Design the seat of a 1:12 wooden side chair: shaped to a sitter, as on a full-size chair, and good to look at from close by.

Datum: the chair's middle, at the front faces of the front legs, on the seat's underside; y runs rearwards.

- Below: front legs 3.4 mm square, centred on x ±15.27. Rails 1 mm thick are centred on y 1.2 and 31.9 and on x ±15.37. All are glued to the seat.
- Behind: two posts, 2.5 mm wide, with their front faces centred on x ±15.27, y 29.5. They are turned 14.5° to face the point x 0, y −29.56. Their inner edges are rounded 0.2 mm, and from z 0.5 upwards their front faces curve back, by 0.11 mm at z 2.2. The seat goes in from above and must be stopped by their front and inner faces.
- A back rail, 2.6 mm thick, curves between the posts on a 63 mm radius about the same point. Its underside is at z 1.6, and the seat must bed and locate it.

A fingertip presses with 10 N anywhere. Humidity runs from 35 to 65 %. Annual quantity: 24.

I choose quarter-sawn oak, which moves least across its width, with the grain running front to back. The blank is 2.2 mm thick, 35.5 mm wide in front and 34 mm at the posts.

Two thigh hollows merge into a dish towards the back. In the middle 1.5 mm of wood is left. A strip 10 mm wide there, spanning 30.7 mm between the front and rear rails, sees 10 × 30.7 / 4 / 3.75 = 20 N/mm², well within oak's 90 or so. Near the front edge the hollows leave about 1.1 mm, the thinnest place.

Notches follow the posts' front and inner faces with 0.025 mm of clearance, and their corners are drilled R0.2. In front the gap widens to 0.13 mm at the seat's top, where the posts already curve back. The tail passes between the posts and has a 0.6 mm rebate, whose front wall locates the back rail.

Hollows, notches and rebate are routed in one holding, so they stay true to each other. The front and side edges are rounded 0.5 mm. Gluing across the grain needs a humidity test.

The model, in FreeCAD:

```python
"""Seat."""

from math import atan, cos, degrees, radians, sin, tan

import FreeCAD as App
import Part
from FreeCAD import Vector

LEG_H = 35
DEPTH = 29.5  # from the fronts of the legs to the fronts of the posts
BACK_R, TOE = 61, 14.5  # the posts stand on an arc, each turned to face its centre
POST_W = 2.5
POST_D = 3.6
POST_LEAN = 12.5
FRONT_KNEES = (16.5, 37)
NECK_L = 30  # from the upper knee to the crest
LAP_D = 1.2
PLAY = 0.05  # room for glue in every joint
CORNER_R = 0.2
SEAT_T, SEAT_FRONT_W, SEAT_REAR_W = 2.2, 35.5, 34
SEAT_NOSE, SEAT_CORNER_R, SEAT_EASE = 1.3, 0.8, 0.5
REBATE_D = 0.6  # the lower back rail is bedded in the seat's tail
SADDLE_STEP = 3.75  # between the heights of a row
SADDLE = [  # y, then heights over the seat's top from the middle outward: two hollows merge into a dish
    (-3, (-0.1, -0.8, -1.2, -0.85, 0.1)),
    (7, (-0.35, -0.6, -0.75, -0.55, 0.1)),
    (17, (-0.65, -0.7, -0.7, -0.5, 0.1)),
    (24, (-0.6, -0.6, -0.5, -0.2, 0.3)),
    (30, (0.1, 0.15, 0.25, 0.5, 0.9)),
]
LEAN = 9  # of crest and slats alike, so that the slats stand in line with their mortises
CREST_T = 2.4
LOW_RAIL_H, LOW_RAIL_T = 2.2, 2.6
LOW_MORTISE_D = 1.5
SIDES = (-1, 1)
BACK_Y = DEPTH - BACK_R * cos(radians(TOE))
POST_AT = {
    side: App.Placement(Vector(0, BACK_Y, 0), App.Rotation(Vector(0, 0, 1), -side * TOE))
    * App.Placement(Vector(0, BACK_R, 0), App.Rotation())
    for side in SIDES
}
SPAN = degrees(atan(tan(radians(TOE)) * cos(radians(LEAN))))
NECK = App.Placement(Vector(0, 0, FRONT_KNEES[1]), App.Rotation(Vector(1, 0, 0), -POST_LEAN))
LAP = POST_AT[1].multVec(NECK.multVec(Vector(0, LAP_D, NECK_L)))
CREST_R = LAP.x / sin(radians(SPAN)) - CREST_T / 2
CREST_AT = App.Placement(Vector(0, LAP.y, LAP.z), App.Rotation(Vector(1, 0, 0), -LEAN)).multVec(
    Vector(0, CREST_R - LAP.x / tan(radians(SPAN)), 0)
)
LOW_RAIL_Z = LEG_H + SEAT_T - REBATE_D
LOW_RAIL_Y = CREST_AT.y - (CREST_AT.z - LOW_RAIL_Z - LOW_RAIL_H + LOW_MORTISE_D / 2) * tan(radians(LEAN))
LOW_RAIL_R = LOW_RAIL_Y - BACK_Y


def seat_notch(side):
    """The inner corner of a notch, which follows the front and the inner face of its post."""
    return POST_AT[side] * App.Placement(Vector(-side * (POST_W + PLAY) / 2, -PLAY / 2, 0), App.Rotation())


def seat_blank():
    """The seat before its rear edge is cut."""
    taper = (SEAT_FRONT_W - SEAT_REAR_W) / 2 / (DEPTH + SEAT_NOSE)
    right = [(SEAT_FRONT_W / 2 - taper * (y + SEAT_NOSE), y) for y in (-SEAT_NOSE, DEPTH + 2 * POST_D)]
    outline = right + [(-x, y) for x, y in right[::-1]] + right[:1]
    blank = Part.Face(Part.makePolygon([Vector(x, y, 0) for x, y in outline])).extrude(Vector(0, 0, SEAT_T))
    corners = [e for e in blank.Edges if e.BoundBox.ZLength > SEAT_T / 2 and e.BoundBox.YMax < 0]
    return blank.makeFillet(SEAT_CORNER_R, corners)


def seat_board():
    """Its tail runs between the posts, and ends flush with the back of the lower rail."""
    tail = Part.makeCylinder(LOW_RAIL_R + LOW_RAIL_T / 2, SEAT_T, Vector(0, BACK_Y, 0))
    board = seat_blank().common(tail)
    notch = Part.makeBox(2 * POST_D, 2 * POST_D, SEAT_T, Vector(-POST_D, -POST_D, 0))
    notch = notch.makeFillet(CORNER_R, [e for e in notch.Edges if e.BoundBox.ZLength > SEAT_T / 2])
    for side in SIDES:
        cutter = notch.copy()
        cutter.Placement = seat_notch(side) * App.Placement(Vector(side * POST_D, POST_D, 0), App.Rotation())
        board = board.cut(cutter)
    return board


sections = []
for y, heights in SADDLE:
    points = [
        Vector(i * SADDLE_STEP, y, SEAT_T + heights[abs(i)]) for i in range(1 - len(heights), len(heights))
    ]
    curve = Part.BSplineCurve()
    curve.interpolate(points)
    top_right = Vector(points[-1].x, y, 2 * SEAT_T)
    top_left = Vector(points[0].x, y, 2 * SEAT_T)
    sections.append(
        Part.Wire(
            [
                curve.toShape(),
                Part.LineSegment(points[-1], top_right).toShape(),
                Part.LineSegment(top_right, top_left).toShape(),
                Part.LineSegment(top_left, points[0]).toShape(),
            ]
        )
    )
saddle = Part.makeLoft(sections, True, False, False, 8)

rebate_at = Vector(0, BACK_Y, SEAT_T - REBATE_D)
rebate = Part.makeCylinder(LOW_RAIL_R + LOW_RAIL_T, REBATE_D, rebate_at).cut(
    Part.makeCylinder(LOW_RAIL_R - LOW_RAIL_T / 2, REBATE_D, rebate_at)
)

seat = seat_board().cut(saddle)
front = min(seat.Faces, key=lambda f: f.CenterOfMass.y)
front_edges = [e for e in front.Edges if e.BoundBox.XLength > 0.1]
seat = seat.makeFillet(SEAT_EASE, front_edges)  # runs on along both sides
result = seat.cut(rebate)
Part.show(result)
```
